- A mask that lets a light sensor see one well of a 96-well microplate and hides the bright neighbours. Wells are 6.9 mm across at 9 mm pitch.
- It lies loose in a hinged arm of 1.5 mm sheet, in a 37.2 mm hole. Datum: the arm's underside and the hole's axis. The plate's top is 1 mm below.
- Taller plates slide along the arm's underside and lift it, so they must not catch the mask.
- Two reagent jets, 0.5 mm thick, come in 42° off upright and cross the axis 0.2 mm below the datum. They must reach the well without touching.
- Stray drops from the jets' tips fall 15 to 16.5 mm from the axis and must not reach the plate.
- Users change it by hand through a 54 mm port, and may lay it in at any angle.
- It meets aqueous reagents, water and 70% ethanol at 37 °C.
- Make 300 a year.

The hole is 6 mm, smaller than the well. The nearest edge of a neighbouring well is 9 − 3.45 = 5.55 mm from the axis, 2.5 mm outside it.

A straight hole through the full 2.9 mm height would be hit by the jets. At the top they are 3.2 × tan 42° = 2.9 mm off the axis, plus 0.3 mm for half their width, against a radius of 3 mm. The last millimetre therefore flares at 45° to 8 mm.

Round the hole runs a gutter from 9 to 17 mm radius and 2 mm deep. It holds 1.3 ml and lies under the drops. As it goes all the way round, the cup works at any angle.

A 37 mm spigot drops into the arm, and a 40 mm flange rests on top. The spigot ends 0.1 mm above the arm's underside, so a tall plate rubs on the arm and can't push the cup out.

Every feature is round, so it is turned, from black acetal. That stands water and ethanol and is dark right through, without a coating to wear off in handling.

The part in build123d (millimetres):

```python
"""Aperture cup."""

from build123d import *

CUT = Mode.SUBTRACT
SHEET = 1.5
APERTURES, APERTURE_MOUTH = (6, 3), 8  # a cup for 96 wells and one for 384; they are changed through the deck's port, with the optical unit lifted off
CUP_D, CUP_FLANGE, CUP_H, GUTTER_R, GUTTER_W, GUTTER_Z = 37, 40, 3, 13, 8, 1  # the gutter lies under both tips


def turned(*points):
    """A half section (radius, z), revolved."""
    with BuildPart() as part:
        with BuildSketch(Plane.XZ):
            with BuildLine():
                Polyline(*points, close=True)
            make_face()
        revolve(axis=Axis.Z)
    return part.part


def tube(outer, inner, low, high):
    return turned((inner / 2, low), (outer / 2, low), (outer / 2, high), (inner / 2, high))


d = APERTURES[0]

r, flange, mouth, low = CUP_D / 2, CUP_FLANGE / 2, APERTURE_MOUTH / 2, 0.1  # its face stays inside the arm
with BuildPart() as cup:
    add(turned((d / 2, low), (r, low), (r, SHEET), (flange, SHEET), (flange, CUP_H), (mouth, CUP_H), (d / 2, CUP_H + d / 2 - mouth)))
    add(tube(2 * GUTTER_R + GUTTER_W, 2 * GUTTER_R - GUTTER_W, GUTTER_Z, CUP_H), mode=CUT)

result = cup.part
```
